- One half of a split clamp that joins a cross bar to a leaning leg of a drone's landing gear. The halves meet in the plane of both tubes' axes and are mirror images. This is the right one, seen along the bar toward the leg with the leg's upper part up. Datum: where the axes cross.
- Both tubes are 15.875 mm aluminium. The leg runs through; the bar leaves it at 65° to the leg's upper part and ends 15.5 mm from the datum.
- The leg must slide through the loosely closed clamp at assembly and sit tight afterwards. The bar is gripped at once.
- M3 bolts cross both tubes square to the parting plane, at the datum and 28 mm along the bar. Bolts are 28 mm long, including the nut.
- In a hard landing the bar may pull with 1,300 N.
- The bar is free for 54 mm from the datum.
- 1,600 a year, outdoors.

A half shell pulls straight out of a mould, and 1,600 a year pay for one. Glass-filled nylon gives the stiffness.

The sleeve on the leg is 32 mm long and 21 mm across; the branch reaches 40 mm from the datum and so holds 24.5 mm of the bar. The bar's bore is 15.9 mm, a close fit. The leg's is 16.15 mm, so the leg slides until its own bolt draws the halves together. For that each half stops 0.2 mm short of the parting plane. All mouths have a 0.6 mm lead-in.

Round each bolt stands a boss that ends flat, 11.5 mm from the plane. Two halves make 23 mm, which leaves 5 mm of the bolt for its nut. The boss has 2° of draft.

This half takes 650 N of the pull. On 3 x 3.5 mm behind the bolt that is 62 MPa, if friction helps nothing.

The model, in CadQuery:

```python
"""Brace tee right."""

import math
import cadquery as cq

SLEEVE_D = 21
SLEEVE_L = 32
SPLAY = 25
SIN, COS = math.sin(math.radians(SPLAY)), math.cos(math.radians(SPLAY))
BAR_SEAT = 15.5
BAR_BRANCH = 40
TEE_BORE, TEE_GAP, TEE_BOLT, BOLT_FLAT = 15.9, 0.4, 28, 11.5  # each tee is two halves, bolted through both tubes
TEE_SLIDE, TEE_LEAD = 16.15, 0.6  # a leg slides in its bore until its own bolt draws the halves onto it


def along_branch(body):
    """Tilt a body from the z axis onto the branch."""
    return body.rotate((0, 0, 0), (0, 1, 0), SPLAY - 90)


def tee_rooms():
    """The through bore of a tee and the stepped bore of its branch, each with a lead-in."""
    end, r = SLEEVE_L / 2, TEE_SLIDE / 2
    through = (
        cq.Workplane("XZ")
        .polyline([
            (0, -end), (r + TEE_LEAD, -end), (r, -end + TEE_LEAD),
            (r, end - TEE_LEAD), (r + TEE_LEAD, end), (0, end),
        ])
        .close()
        .revolve(360, (0, 0), (0, 1))
    )
    r = TEE_BORE / 2
    stepped = (
        cq.Workplane("XZ")
        .polyline([
            (0, 0), (r - 1.5, 0), (r - 1.5, BAR_SEAT), (r, BAR_SEAT),
            (r, BAR_BRANCH - TEE_LEAD), (r + TEE_LEAD, BAR_BRANCH), (0, BAR_BRANCH),
        ])
        .close()
        .revolve(360, (0, 0), (0, 1))
    )
    return through, along_branch(stepped)


def tee_half():
    """The -y half of a sleeve along z with a branch in the xz plane."""
    bolts = [(0, 0), (-TEE_BOLT * COS, TEE_BOLT * SIN)]
    sleeve = cq.Workplane("XY").circle(SLEEVE_D / 2).extrude(SLEEVE_L / 2, both=True)
    branch = along_branch(cq.Workplane("XY").circle((SLEEVE_D - 0.6) / 2).extrude(BAR_BRANCH))
    boss = cq.Solid.makeCone(4.2, 4.2 - BOLT_FLAT * math.tan(math.radians(2)), BOLT_FLAT)
    bosses = (
        cq.Workplane("XZ")
        .pushPoints(bolts)
        .eachpoint(lambda loc: boss.moved(loc), useLocalCoordinates=True)
    )

    body = sleeve.union(branch).union(bosses)
    for room in tee_rooms():
        body = body.cut(room)
    body = body.cut(cq.Workplane("XZ").pushPoints(bolts).circle(1.6).extrude(SLEEVE_D, both=True))
    return body.intersect(cq.Workplane("XZ", origin=(0, -TEE_GAP / 2, 0)).rect(200, 200).extrude(SLEEVE_D))


result = tee_half()
```
